All the towing gear under a drone hangs from this part, which comes off as one unit by four M3 screws. Measured from the upper hinge's centre, aft positive, these screws sit at -26 and +30 mm and 39 mm to each side, on 8 mm spacers under the belly. The hinge's foot, 42 × 32 mm, takes two M4 screws at -16 and +16 mm on the centreline. Two 44 mm wide brackets, for units of 190 and 140 g, take M3 screws at +54 and +84 mm, 52 mm to port, and at +34 and +64 mm, 52 mm to starboard; their outer faces lie 68 mm off centre. The hinge can pass on 20.5 N m in any direction, and every gram is flown; 150 a year.

Every interface lies in one plane, so a flat laser-cut plate does it, with no bends and no machining. I take 3.04 mm sheet in 5052, tumbled and anodised.

The outline follows the loads: 94 mm wide at the forward belly screws and the hinge, then 136 mm wide aft, where the brackets hang at its edges. It is 128 mm long.

Three windows save mass. The worst case for them is 20.5 N m aslant. Fore and aft, the front and rear pairs of belly screws, 56 mm apart, would react with 366 N each, or 183 N a screw; sideways the pairs are 78 mm apart, and it would be 131 N a screw. At the worst angle between, one forward screw takes √(183² + 131²) = 225 N. Ahead of the two forward windows a strip 16 mm wide is left; at their inner edge, 19 mm from the screw, it sees 225 × 19 / 24.6 = 174 MPa, about nine tenths of yield. All corners are rounded at 6 mm. The holes are plain clearance, 3.4 and 4.5 mm, so nothing needs tapping.

The model, in CadQuery:

```python
"""Mount plate: x runs aft, y to starboard and z up from its underside; the upper hinge's centre is at x = 4."""

import cadquery as cq

M3_CLEAR = 3.4
M4_CLEAR = 4.5
YOKE_SCREW = 16
YOKE_X = 4
PLATE_T = 3.04
PLATE_CORNER = 6
BRACKET_Y = 68  # the brackets' outer faces, off centre
PLATE_PLAN = [(-30, 47), (16, 47), (28, BRACKET_Y), (98, BRACKET_Y)]  # x, half-width
PLATE_WINDOWS = [((4, 29), 36, 18), ((4, -29), 36, 18), ((66, 0), 48, 68)]
MOUNT_SCREWS = [(x, y) for x in (-22, 34) for y in (-39, 39)]
COMPUTER_X = 73
ALTIMETER_X = 53
BRACKET_HOLE_X = 15
BRACKET_FOOT_HOLE = 16

YOKE_SCREWS = [(YOKE_X + way * YOKE_SCREW, 0) for way in (-1, 1)]
BRACKET_PLACES = [(COMPUTER_X, -1), (ALTIMETER_X, 1)]  # x, side
BRACKET_SCREWS = [(x + way * BRACKET_HOLE_X, side * (BRACKET_Y - BRACKET_FOOT_HOLE)) for x, side in BRACKET_PLACES for way in (-1, 1)]


plate = (
    cq.Workplane("XY")
    .polyline([(x, -y) for x, y in PLATE_PLAN] + PLATE_PLAN[::-1])
    .close()
    .extrude(PLATE_T)
)
for middle, length, width in PLATE_WINDOWS:
    plate = plate.cut(cq.Workplane("XY").moveTo(*middle).rect(length, width).extrude(PLATE_T))

plate = (
    plate.edges("|Z")
    .fillet(PLATE_CORNER)
    .faces(">Z")
    .workplane(origin=(0, 0, 0))
    .pushPoints(MOUNT_SCREWS + BRACKET_SCREWS)
    .hole(M3_CLEAR)
    .pushPoints(YOKE_SCREWS)
    .hole(M4_CLEAR)
)

result = plate
```
